The front of a drone's battery bay needs closing, to keep grass and fingers off the battery leads behind. The bay is 48 mm high between two horizontal plates, each 1.5 mm thick. Each plate has two slots for this part, 1.7 mm wide and 10.2 mm long between their round ends, centred 16 mm either side of the middle. A screw head, 5.7 mm across and 1.65 mm high, hangs from the upper plate at the middle and overlaps the wall's plane. The lower plate is 100 mm wide here. The battery leads start near the middle and bend to one side, out to 48 mm from the middle. The tips of the front propellers sweep through the bay's height and cross the wall's plane 40 mm either side of the middle. The plates are screwed together afterwards through posts of their own. Nothing but light knocks loads the wall. Build rate: 300 a year.

Since the two plates are screwed together anyway, the wall needs no fastener: it stands on tabs and is trapped between them. It is routed from 1.5 mm 7075 sheet, which fits the 1.7 slots.

The body is 54 mm wide and 47.8 high, 0.2 less than the bay, so the posts and not the wall set the plates' distance. Four tabs, 10 mm wide, reach 1.3 mm into the 1.5 mm plates and so don't stand proud.

A round cutter can't leave a sharp corner where a tab meets the edge, and a fillet there would hold the wall off the plate. A 2.4 mm relief on each side of every tab removes it. A notch 9 mm wide and 3 deep in the top edge clears the screw head.

The wall doesn't cover all of the leads: their bend reaches 21 mm past its end, where grass and fingers still get at them. A flat wall wide enough would stand in the propellers, whose tips now pass 12 mm from its ends. So the leads' designer is asked for a braided sleeve on each 6.3 mm lead, over the 78 mm from the battery to the clip under the upper plate.

The part in FreeCAD (millimetres):

```python
"""Nose wall. Stands on tabs between the lower and the upper plate, and closes the middle of the battery bay's front. y is up."""

import math

import FreeCAD as App
import Part
from FreeCAD import Vector

SHEET = 1.5
BAY = 48
CORNER_R = 1.5
WALL_W = 54
TAB_X = 16
TAB_W = 10
TAB_PLAY = 0.2


def line(*points):
    """The straight edges from point to point."""
    return Part.makePolygon([Vector(x, y, 0) for x, y in points]).Edges


def arc(*points):
    """The arc through three points."""
    return [Part.Arc(*[Vector(x, y, 0) for x, y in points]).toShape()]


half, tab, relief = BAY / 2 - TAB_PLAY / 2, BAY / 2 + SHEET - TAB_PLAY, 1.2
side, wall_r = WALL_W / 2, 1
inner, outer = TAB_X - TAB_W / 2, TAB_X + TAB_W / 2
bend = wall_r * (1 - math.sqrt(0.5))

# One quarter of the wall, with a tab and the reliefs at its root
edges = line((0, half), (0, 0), (side, 0), (side, half - wall_r))
edges += arc((side, half - wall_r), (side - bend, half - bend), (side - wall_r, half))
edges += line((side - wall_r, half), (outer + 2 * relief, half))
edges += arc((outer + 2 * relief, half), (outer + relief, half - relief), (outer, half))
edges += line((outer, half), (outer, tab), (inner, tab), (inner, half))
edges += arc((inner, half), (inner - relief, half - relief), (inner - 2 * relief, half))
edges += line((inner - 2 * relief, half), (0, half))
quarter = Part.Face(Part.Wire(edges)).extrude(Vector(0, 0, SHEET))

upper = quarter.fuse(quarter.mirror(Vector(0, 0, 0), Vector(1, 0, 0))).removeSplitter()
plate = upper.fuse(upper.mirror(Vector(0, 0, 0), Vector(0, 1, 0))).removeSplitter()

# clears the screw head under the upper plate
width, length = 9, 6
slot = Part.makeBox(width, length, SHEET, Vector(-width / 2, half - length / 2, 0))
slot = slot.makeFillet(CORNER_R, [e for e in slot.Edges if e.BoundBox.ZLength > SHEET / 2])
plate = plate.cut(slot)

result = plate
Part.show(result)
```
